- Rides on the edge of a cam and so moves the lever that turns a spectrophotometer's grating. It must also trim the wavelength by 30 nm either way at final setting, then stay locked.
- Datum: upper face of the lever, which is 2 mm thick and has a 4.1 mm hole 86 mm from the grating's axis.
- The cam lies from 4.6 to 8.6 mm above the datum. It is cut for a round follower, 4 mm across, centred 88 mm from the grating's axis. At 550 nm its edge slopes 12 degrees to the lever, so that a follower moved inward is pushed away from the cam.
- A second cam starts at 8.6 mm and must not be touched.
- The instrument's floor is 5.9 mm below the datum.
- At the follower, 1 nm is about 0.06 mm across the lever.
- A spring holds it on the cam: 62 N mm / 88 mm = 0.7 N, sliding.
- The fitter reaches it from the side.
- 3,000 a year.

Trimming by 30 nm means moving the contact 30 x 0.06 = 1.8 mm across the lever. An eccentric does that without a slide: the 4 mm pin stands 2.25 mm off the stud's axis, and turning the stud shifts it by up to 2.25 mm either way. With the pin pointing outward, its centre is at 86 + 2.25 = 88.25 mm. That is 0.25 mm further out than the cam is cut for, which puts the scale out by less than 1 nm once it is trimmed at 550 nm.

A pin 2 mm off the axis would start at just 88 mm, but its trim falls short one way, because the pin also comes inward as it turns. Turned 78 degrees away from the cam, it has moved 1.95 mm across the lever but 1.6 mm inward, and the cam's slope takes back 1.6 x tan 12° = 0.34 mm. That leaves 1.6 mm, or about 27 nm, toward longer wavelengths. At 2.25 mm, the same turn moves the pin 2.20 mm across the lever and leaves it 1.53 mm inside the 88 mm. The slope takes back 1.53 x tan 12° = 0.33 mm, and 1.87 mm remains, or about 31 nm. The other way, turned 102 degrees toward the cam, the slope adds to the trim: 2.20 + 2.47 x tan 12° = 2.73 mm, or about 45 nm.

I turn it from 8 mm hexagon bar in stainless steel 303. A collar 2.5 mm high keeps the hexagon for a spanner, and the cam passes 2.1 mm above it. The pin stands toward a corner of the hexagon and just within its flats: 2.25 x cos 30° + 2 = 3.95 mm, against 4 mm. The pin ends 7.3 mm above the lever, so it overlaps the cam by 2.7 mm and stays 1.3 mm below the second one.

Underneath, a 4 mm pilot fits the lever's hole. It is only 1.3 mm long, so that the lock washer clamps the 2 mm lever and not the pilot. An M3 thread for the nut follows a relief. The stud ends 4.6 mm below the datum, 1.3 mm above the floor.

The model, in FreeCAD:

```python
"""Grating follower. An eccentric, turned by a spanner from the front and locked by its M3 nut."""

import math

import FreeCAD as App
import Part
from FreeCAD import Vector

PIN_D = 4
ECCENTRIC, FOLLOWER_AF, FOLLOWER_COLLAR, FOLLOWER_H = 2.25, 8, 2.5, 7.3  # turning it trims the wavelength by about 31 nm up and 45 nm down
FOLLOWER_PILOT = 1.3
FOLLOWER_RELIEF = 1.2
FOLLOWER_STUD = 4.6

thread = -FOLLOWER_PILOT - FOLLOWER_RELIEF

corner = FOLLOWER_AF / 2 / math.cos(math.radians(30))
points = [Vector(corner * math.cos(math.radians(a)), corner * math.sin(math.radians(a)), 0) for a in range(0, 360, 60)]
hexagon = Part.Face(Part.makePolygon(points + [points[0]]))
collar = hexagon.extrude(Vector(0, 0, FOLLOWER_COLLAR))

tip = Part.makeCone(1.1, 1.5, 0.4, Vector(0, 0, -FOLLOWER_STUD))
stud = Part.makeCylinder(1.5, thread + FOLLOWER_STUD - 0.4, Vector(0, 0, 0.4 - FOLLOWER_STUD))
relief = Part.makeCylinder(1.15, FOLLOWER_RELIEF, Vector(0, 0, thread))
pilot = Part.makeCylinder(2, FOLLOWER_PILOT, Vector(0, 0, -FOLLOWER_PILOT))
pin = Part.makeCylinder(PIN_D / 2, FOLLOWER_H - FOLLOWER_COLLAR, Vector(ECCENTRIC, 0, FOLLOWER_COLLAR))

result = collar.multiFuse([pilot, relief, stud, tip, pin]).removeSplitter()
Part.show(result)
```
